- Carries used brake fluid, under vacuum, from a tee on a lifting cradle to a hose that hangs below.
- Datum: the tube seat in the tee. The line leaves it toward the mast, falling 1.5°.
- Hose union: its seat is 158 mm along that line and 55 mm square below it, facing up.
- Both ends are cutting-ring fittings for 10 mm tube, with nuts 15 mm long.
- An arm of the cradle, 80 mm wide, crosses above the line from 8 mm past the datum. Its underside is 11 mm from the line's centre at the nearest.
- A steel plate runs alongside, 10 mm from the line's centre. A fixed cover stands about 50 mm beyond the drop, and the cradle travels past it.
- Fluid must not collect in the line. Brake fluid draws water.
- Yearly need: 120.

One right-angle bend joins the two seats, so the part is a single bent tube with no joint of its own.

The bend radius is 25 mm. It leaves 30 mm straight below the bend, enough for the 15 mm nut to slide back, and well over 100 mm on the tee's side. Everything lies in one plane beside the steel plate, with 5 mm between plate and tube, and 6 mm between the arm and the tube below it. Nothing reaches more than 5 mm past the drop line, so the cover is clear.

The long leg follows the 1.5° fall, and the short one drops from its low end, so fluid runs on to the hose when the vacuum is off.

Wet brake fluid would rust plain steel from inside, hence stainless 304. A vacuum loads the tube by one bar at most, so a 1 mm wall is plenty. It leaves an 8 mm bore. The outside is painted with the cradle's colour.

The part in CadQuery (millimetres):

```python
"""Tail suction tube.

The origin is the middle of the tee, 12 mm before the tube seat; y runs down the sloping line toward the mast, and z square up from it.
"""

import math
import cadquery as cq

ARM_W = 80
REAR_ARM_Y = -240
PIPE_D = 10
PIPE_R = 25
TUBE_WALL = 1
TUBE_OFF = 18
TUBE_TAIL = -130
TUBE_FALL = 1.5
TUBE_DROP = 55
REAR_TUBE_Y = REAR_ARM_Y - ARM_W / 2 - TUBE_OFF
RISER = 66
TEE_SEAT = 12
TEE_Y = REAR_TUBE_Y - RISER * math.sin(math.radians(TUBE_FALL))


def along_spine(y):
    return (y - TEE_Y) / math.cos(math.radians(TUBE_FALL))


tail_y = along_spine(TUBE_TAIL)

path = (
    cq.Workplane("YZ")
    .moveTo(TEE_SEAT, 0)
    .lineTo(tail_y - PIPE_R, 0)
    .tangentArcPoint((tail_y, -PIPE_R), relative=False)
    .lineTo(tail_y, -TUBE_DROP)
)

result = (
    cq.Workplane("XZ", origin=(0, TEE_SEAT, 0))
    .circle(PIPE_D / 2)
    .circle(PIPE_D / 2 - TUBE_WALL)
    .sweep(path)
)
```
